A small tracked dredger has a hollow side beam on each side, and this piece ties the beam's two upright plates together along the top. The plates stand 112 mm apart. Measured rearward and upward from the front idler's axis, their upper edges lie at 63 mm, and a 12.7 mm bulkhead between them reaches from 464 to 476.7 mm. The idler has a radius of 128 mm and can be run back 35 mm; an 80 mm spring lies on the axis ahead of the bulkhead, and the belt's horns pass 110 mm up. At worst 8.4 kN of shear passes along the beam from one plate to the other. The beam works in silty water, and 120 pieces are needed a year.

The piece has to hold two plates at a fixed distance and pass shear between them, so a flat rectangle is enough. I cut it by laser from 3.04 mm S235 and paint it with the welded frame.

Its width is the full 112 mm, so that it sets the plates' spacing while they are welded. It ends flush with the bulkhead's rear face and rests on the bulkhead. At the front it starts 155 mm behind the idler's axis. With the idler run right back, the near lower corner is 134 mm from the idler's centre, which leaves 6 mm.

That makes it 321.7 mm long. The shear stress is 8,400 / (321.7 x 3.04) = 9 MPa, so strength doesn't call for thicker plate. With its top face at 63 mm, it stays 20 mm above the spring and 47 mm below the horns.

The model, in CadQuery:

```python
"""Beam top: x runs rearward and z up; the origin is the middle of the lower face, 315.85 behind the idler's axis and 59.96 above it."""

import cadquery as cq

T3 = 3.04
T13 = 12.7
BEAM_GAP = 112
BEAM_START = 150
BULKHEAD_X = 464

BEAM_TOP_START, BEAM_TOP_END = BEAM_START + 5, BULKHEAD_X + T13  # the idler stays 6 clear of it when run right back
length = BEAM_TOP_END - BEAM_TOP_START
width = BEAM_GAP
thickness = T3

result = cq.Workplane("XY").rect(length, width).extrude(thickness)
```
